- Keeps a robot arm's base servo from turning, and leads six cables (up to 2.2 mm) up past the rotating hub. Datum: the arm's axis at bench level, mm.
- Servo case 40.5 x 20.5 x 23.5, output up, z 13.25 to 36.75, long end 30.25 toward -x. The hub alone sets its height. It enters from below and must stay up while it is screwed from above. Stall torque 2.9 N m.
- Housing: bore 65.15, ceiling at z 32.5, M2 screws at (±30, ±35.5).
- Circuit board's back at z 28.6; plugs are pushed up into it. Its opening round the servo spans x -33 to 13 and y ±13, with a bay for the cables to y -21 between x ±8.5.
- Hub: underside at z 38, with a round-ended through slot from radius 10.7 to 18.5 over 335°, centred on -y. It turns ±135°. A disc above it, from z 51, has a 34 mm hole.
- The hub's 3 mm steel pin, radius 21.5, tip at z 35, at +x when centred, must be stopped just past ±135° with 135 N.
- 200 a year.

The servo needs holding in rotation only. If the cradle also fixed its height, it would fight the hub. So the servo slides in a vertical pocket 0.25 mm wider than its case, and ramped nibs near its long end take up the play, about 26 mm from the axis.

A latch in the end wall catches the case 0.5 mm below its final height. It holds the servo while the screws go in, and they then lift it clear. The latch is 2 mm thick and bends over 13 mm, so a 0.6 mm barb strains it by about 1 %.

Pocket, latch and cable duct in one piece suit a resin print, made upright. A 64.85 mm spigot centres it in the housing. The duct is 7 mm wide outside and 5.3 mm inside, with 0.4 mm to the hub's slot on each side. It holds six leads in two rows. Two lugs with rounded seats stop the pin at 136.6°. Bosses and a ledge back the board when plugs are pushed in.

The model, in CadQuery:

```python
"""Servo cradle. Centres in the housing's bore. The base servo, J1, slides up its pocket until the horn seats in the hub; the nibs at the tail take its torque without play."""

import math

import cadquery as cq

TRAVEL = {"base": 135, "shoulder": 90, "elbow": 120, "forearm roll": 135, "wrist pitch": 90, "tool roll": 90}  # each way
SERVO_L, SERVO_W, SERVO_D, SERVO_R = 40.5, 20.5, 23.5, 1.5
SERVO_FACE = SERVO_D / 2
SERVO_MID = SERVO_W / 2 - SERVO_L / 2
CASE_SCREW_TAIL = 28.5
POCKET_PLAY = 0.25
NIB_W, NIB_L, NIB_RAMP, NIB_CRUSH = 0.8, 4.5, 1.5, 0.04  # ramped nibs take up that play on the flanks as the servo is pushed home by hand
NIB_APART = 2.7
HORN_FACE = 17
M2_HOLE = 2.4
LEAD_IN = 0.5
BASE_H = 35
WALL = 2.5
CEILING = BASE_H - WALL
FLOOR_Z, FLOOR_T = 2.5, 2.5
FLOOR = FLOOR_Z + FLOOR_T
CORNERS = [(1, 1), (-1, 1), (-1, -1), (1, -1)]
DECK_SCREWS = [(30 * a, 35.5 * b) for a, b in CORNERS]
STANDOFF_L = 22
BOARD_T, BOARD_FACE = 1.6, FLOOR + STANDOFF_L
BOARD_BACK = BOARD_FACE + BOARD_T
BOARD_BAY = (8.5, -21)
BEARING_OD = 65
COLLAR_SEAT_D = BEARING_OD + 0.15  # the housing's bore; the hub's bearing is glued into a seat of the same size
BASE_HORN = 42  # face of the J1 horn. The hub alone sets this height: the servo hangs from it, and its cradle takes only the torque
BASE_SERVO = BASE_HORN - HORN_FACE
HUB_RECESS = 4
HUB_FOOT = BASE_HORN - HUB_RECESS
HUB_SLOT_R = 14.6
CHIMNEY_W, CHIMNEY_BORE, CHIMNEY_ARC, CHIMNEY_TOP = 7, 5.3, 30, (46, 50)  # a fixed duct keeps the leads off the turning hub; its rim falls toward the axis
STOP_R = 21.5
STOP_D = 3
STOP_ARC, STOP_PLAY = 2 * TRAVEL["base"] + 1, 0.4  # its way between two lugs on the cradle
STOP_LUG_X, STOP_LUG, STOP_LUG_TOP = -19, (7, 8), HUB_FOOT - 0.7
CRADLE_R, CRADLE_T, CRADLE_WALL, CRADLE_FOOT, CRADLE_SPIGOT = 34.5, 2, 2, 19, 2.5
EAR_W, EAR_BOSS_D = 8, 5.5
LATCH_W, LATCH_SLIT, LATCH_ROOT = 8, 0.8, 26  # a latch in the tail wall bears the J1 servo while its horn screws are driven
LATCH_BARB, LATCH_RAMP, LATCH_FLOAT = 0.6, 2, 0.5  # they then lift the servo off the barb
WINDOW_EDGE = 1
TIE_W = 2.5
TIE_SPAN = 7.4
BRIDGE_L, BRIDGE_H, TUNNEL_H = 6, 2.5, 1.4  # the cables are tied to this bridge, on the pocket's wall below the duct
CRADLE_TIE_Z = 22
POCKET_W = SERVO_W + POCKET_PLAY
CRADLE_TIE = cq.Plane(origin=(0, -POCKET_W / 2 - CRADLE_WALL, CRADLE_TIE_Z), xDir=(0, 0, 1), normal=(0, -1, 0))


def ring_slot(origin, arc, width, r=HUB_SLOT_R):
    """About the J1 axis, with its middle at -y."""
    def polar(radius, turn):
        angle = math.radians(turn - 90)
        return radius * math.cos(angle), radius * math.sin(angle)

    inner, outer = r - width / 2, r + width / 2
    return (
        cq.Workplane("XY", origin=origin)
        .moveTo(*polar(inner, -arc / 2))
        .threePointArc(polar(inner, 0), polar(inner, arc / 2))
        .tangentArcPoint(polar(outer, arc / 2), relative=False)
        .threePointArc(polar(outer, 0), polar(outer, -arc / 2))
        .tangentArcPoint(polar(inner, -arc / 2), relative=False)
        .close()
    )


def nib(crush=NIB_CRUSH):
    """Stands on a pocket's wall at z = 0; the servo comes from +x."""
    height = POCKET_PLAY / 2 + crush
    return (
        cq.Workplane("XZ")
        .polyline([(0, 0), (NIB_L + NIB_RAMP, 0), (NIB_L, height), (0, height)])
        .close()
        .extrude(NIB_W / 2, both=True)
    )


def tie_bridge():
    """Its feet stand on z = 0; the leads lie on it along x, and their tie passes under it."""
    tunnel = cq.Workplane("XY").box(TIE_W + 0.5, TIE_SPAN, TUNNEL_H, centered=(True, True, False))
    return (
        cq.Workplane("XY")
        .box(BRIDGE_L, TIE_SPAN, BRIDGE_H, centered=(True, True, False))
        .edges("|Y and >Z")
        .fillet(WINDOW_EDGE)
        .cut(tunnel)
    )


under, length, width = CEILING - CRADLE_T, SERVO_L + POCKET_PLAY, POCKET_W + 2 * CRADLE_WALL
tail, barb = SERVO_MID - length / 2, BASE_SERVO - SERVO_FACE - LATCH_FLOAT

# spigot, open at the servo's tail
cradle = (
    cq.Workplane("XY", origin=(0, 0, CEILING))
    .circle(COLLAR_SEAT_D / 2 - 0.15)
    .extrude(CRADLE_SPIGOT)
    .faces(">Z")
    .edges()
    .chamfer(0.3)
    .cut(cq.Workplane("XY", origin=(0, 0, CEILING)).circle(COLLAR_SEAT_D / 2 - CRADLE_WALL).extrude(CRADLE_SPIGOT))
    .cut(cq.Workplane("XY", origin=(-CRADLE_R / 2, 0, CEILING)).box(CRADLE_R, width, CRADLE_SPIGOT, centered=(True, True, False)))
)

deck = cq.Workplane("XY", origin=(0, 0, under)).circle(CRADLE_R).extrude(CRADLE_T)
for x, y in DECK_SCREWS[:2]:  # each slot makes two opposite ears
    ears = (
        cq.Workplane("XY", origin=(0, 0, under))
        .slot2D(2 * math.hypot(x, y) + EAR_W, EAR_W, math.degrees(math.atan2(y, x)))
        .extrude(CRADLE_T)
    )
    deck = deck.union(ears)
cradle = cradle.union(deck)

# bosses and a ledge, which back the board when a plug is pushed in
ledge = (
    cq.Workplane("XY", origin=(SERVO_MID, 0, BOARD_BACK))
    .rect(length, width + 2 * CRADLE_WALL)
    .extrude(under - BOARD_BACK)
    .cut(cq.Workplane("XY", origin=(-BOARD_BAY[0], -CRADLE_R, BOARD_BACK)).box(CRADLE_R, CRADLE_R, under - BOARD_BACK, centered=False))
)
bosses = (
    cq.Workplane("XY", origin=(0, 0, BOARD_BACK))
    .pushPoints(DECK_SCREWS)
    .circle(EAR_BOSS_D / 2)
    .extrude(under - BOARD_BACK)
)
cradle = cradle.union(ledge).union(bosses)

# the servo's pocket
wall = (
    cq.Workplane("XY", origin=(SERVO_MID, 0, CRADLE_FOOT))
    .rect(length + 2 * CRADLE_WALL, width)
    .extrude(CEILING - CRADLE_FOOT)
    .edges("|Z")
    .fillet(SERVO_R + CRADLE_WALL)
)
sections = [
    cq.Sketch()
    .rect(length + 2 * grown, POCKET_W + 2 * grown)
    .vertices()
    .fillet(SERVO_R + grown)
    .reset()
    .moved(cq.Location((SERVO_MID, 0, z)))
    for z, grown in ((CRADLE_FOOT, LEAD_IN), (CRADLE_FOOT + LEAD_IN, 0), (CEILING, 0))
]
pocket = cq.Workplane("XY").placeSketch(*sections).loft(ruled=True)
cradle = cradle.union(wall).cut(pocket)

for side in (1, -1):
    for x in (-CASE_SCREW_TAIL + NIB_APART / 2, -CASE_SCREW_TAIL + 3 * NIB_APART / 2):
        seat = cq.Plane(origin=(x, side * POCKET_W / 2, CEILING), xDir=(0, 0, -1), normal=(0, -side, 0))
        cradle = cradle.union(nib().val().moved(seat.location))

# the latch
opening = (
    cq.Workplane("XY", origin=(tail - CRADLE_WALL / 2, 0, 0))
    .box(CRADLE_WALL, LATCH_W + 2 * LATCH_SLIT, LATCH_ROOT, centered=(True, True, False))
)
latch = (
    cq.Workplane("XZ")
    .polyline([
        (tail, LATCH_ROOT), (tail - CRADLE_WALL, LATCH_ROOT), (tail - CRADLE_WALL, barb - LATCH_RAMP), (tail - LATCH_BARB / 2, barb - LATCH_RAMP),
        (tail + LATCH_BARB, barb), (tail, barb),
    ])
    .close()
    .extrude(LATCH_W / 2, both=True)
)
cradle = cradle.cut(opening).union(latch)

# the chimney's sloping rim
inner, outer = CHIMNEY_W - HUB_SLOT_R - 2, -CHIMNEY_W / 2 - HUB_SLOT_R
rim = (
    cq.Workplane("YZ")
    .polyline([(outer, CHIMNEY_TOP[1]), (inner, CHIMNEY_TOP[0]), (inner, CHIMNEY_TOP[1])])
    .close()
    .extrude(HUB_SLOT_R, both=True)
)
chimney = ring_slot((0, 0, CEILING), CHIMNEY_ARC, CHIMNEY_W).extrude(CHIMNEY_TOP[1] - CEILING).cut(rim)
bore = ring_slot((0, 0, under), CHIMNEY_ARC, CHIMNEY_BORE).extrude(CHIMNEY_TOP[1] - under)
lead_in = cq.Solid.makeLoft([
    ring_slot((0, -CRADLE_T, under), CHIMNEY_ARC, CHIMNEY_BORE).val(),
    ring_slot((0, 0, CEILING), CHIMNEY_ARC, CHIMNEY_BORE).val(),
])
cradle = cradle.union(chimney).cut(bore).cut(lead_in)

# lugs, each with a seat for the stop pin
stop_way = (
    ring_slot((0, 0, CEILING), STOP_ARC, STOP_D + 2 * STOP_PLAY, STOP_R)
    .extrude(STOP_LUG_TOP - CEILING)
    .rotate((0, 0, 0), (0, 0, 1), 90)
)
lug_y = (POCKET_W + STOP_LUG[1]) / 2
lugs = (
    cq.Workplane("XY", origin=(0, 0, CEILING))
    .pushPoints([(STOP_LUG_X, -lug_y), (STOP_LUG_X, lug_y)])
    .rect(*STOP_LUG)
    .extrude(STOP_LUG_TOP - CEILING)
    .cut(stop_way)
)
cradle = cradle.union(lugs)

cradle = cradle.union(tie_bridge().val().moved(CRADLE_TIE.location))

result = (
    cradle.copyWorkplane(cq.Workplane("XY", origin=(0, 0, CEILING)))
    .pushPoints(DECK_SCREWS)
    .hole(M2_HOLE)
)
```
